We need a spring that reopens a pair of hand shears after each cut. It lies between the two shanks, fixed to one and pushing on the other.

Take all distances along the flat inner side of the carrying handle, from its front corner. The flat is available as a seat from 48 to 64 mm, with a hole for a 2 mm rivet at 58 mm. The opposite shank is bare steel. At the 2 mm mark it stands 8 mm from the flat when the tool rests open at 16 degrees, and 2 mm when shut. The spring's end may slide on it.

The spring should still press lightly at 16 degrees. Shut, it should give no more than 500 N mm about the pivot, which is 17 to 18 mm from the contact. Expect tens of thousands of strokes in a dry workshop with some oil. Yearly need: 10,000.

With only 2 mm left between the shanks when shut, a flat leaf is the natural shape. It is pierced, blanked and bowed from 1.2 mm spring steel strip, then hardened and tempered to about 48 HRC and tumbled.

The root lies flat from 48 to 64 mm, with a 2.1 mm rivet hole. From there the leaf bows away by 15 degrees on a 150 mm radius. A short toe turns back 8 degrees, so that the end meets the shank less steeply. The free bow is bent 1 degree further than it sits, which keeps it pressing at rest.

The width tapers from 5 mm at the root to 1.5 mm at the tip, to spread the stress along the leaf. Shut, the tip carries about 23 N: 23 × 46 / 1.2 = 880 MPa at the root, and about 400 N mm about the pivot.

The part in FreeCAD (millimetres):

```python
"""Leaf spring."""

from math import copysign, cos, radians, sin
import FreeCAD as App
import Part
from FreeCAD import Vector

PAST = 15                                       # how far blanks and cuts reach past the outline
LEAF_T, LEAF_TIP_W = 1.2, 1.5
LEAF_W, LEAF_CORNER = 5, 0.5                    # it widens toward the root, for an even stress
LEAF_ROOT, LEAF_FREE = 64, 48                   # its root, and where it leaves the handle
LEAF_BENDS = [(150, 15), (35, -8)]              # radius and turn of bow and toe; the toe reaches the other shank
PRELOAD = 1                                     # the free bow turns so much further: enough for the friction of the joint
LEAF_LAND = 1.4                                 # straight after each bend
STUD_AT = LEAF_ROOT - 6
STUD_D = 2.1


def leaf_line(depth=LEAF_T / 2, free=False):
    """Points along the leaf from root to tip, so deep under the face that lies on the handle; as it sits, or free."""
    x, y, heading = LEAF_FREE, -depth, 0
    points = [(LEAF_ROOT, y), (x, y)]
    for (radius, sits), more in zip(LEAF_BENDS, (PRELOAD * free, 0)):
        turn = sits + more
        r = copysign(radius * sits / turn, turn) + LEAF_T / 2 - depth
        start = radians(heading)
        middle, end = radians(heading + turn / 2), radians(heading + turn)
        for angle in (middle, end):             # middle and end of the bend
            points.append((x + r * (sin(start) - sin(angle)), y + r * (cos(angle) - cos(start))))
        x, y = points[-1]
        x, y = x - LEAF_LAND * cos(end), y - LEAF_LAND * sin(end)
        points.append((x, y))
        heading += turn
    return points


def draw_line(points):
    """Draw on from the first point: a straight, then a bend and a straight in turn."""
    points = [Vector(x, y, 0) for x, y in points]
    edges = [Part.makeLine(points[0], points[1])]
    for start, middle, end, land in zip(points[1::3], points[2::3], points[3::3], points[4::3]):
        edges += [Part.Arc(start, middle, end).toShape(), Part.makeLine(end, land)]
    return edges


def leaf_outline(tip):
    """The corners of the leaf seen on its face, with its tip at that x."""
    side = [(tip, LEAF_TIP_W), (LEAF_FREE, LEAF_W), (LEAF_ROOT, LEAF_W)]
    return [(x, way * width / 2) for way in (-1, 1) for x, width in side[::-way]]


free = False                                    # drawn as it sits at 16 degrees; make the leaf to the shape that True gives

upper = leaf_line(0, free)
lower = leaf_line(LEAF_T, free)[::-1]
tip_end = draw_line([upper[-1], lower[0]])
root_end = draw_line([lower[-1], upper[0]])
profile = Part.Face(Part.Wire(draw_line(upper) + tip_end + draw_line(lower) + root_end))
leaf = profile.translated(Vector(0, 0, -LEAF_W)).extrude(Vector(0, 0, 2 * LEAF_W))

corners = [Vector(x, PAST, z) for x, z in leaf_outline(min(x for x, y in upper + lower))]
blank = Part.Face(Part.makePolygon(corners + corners[:1])).extrude(Vector(0, -2 * PAST, 0))
root_edges = [e for e in blank.Edges if e.BoundBox.XMin > STUD_AT and e.BoundBox.YLength > PAST]
blank = blank.makeFillet(LEAF_CORNER, root_edges)
stud_hole = Part.makeCylinder(STUD_D / 2, 2 * PAST, Vector(STUD_AT, -PAST, 0), Vector(0, 1, 0))

result = leaf.common(blank).cut(stud_hole)
Part.show(result)
```
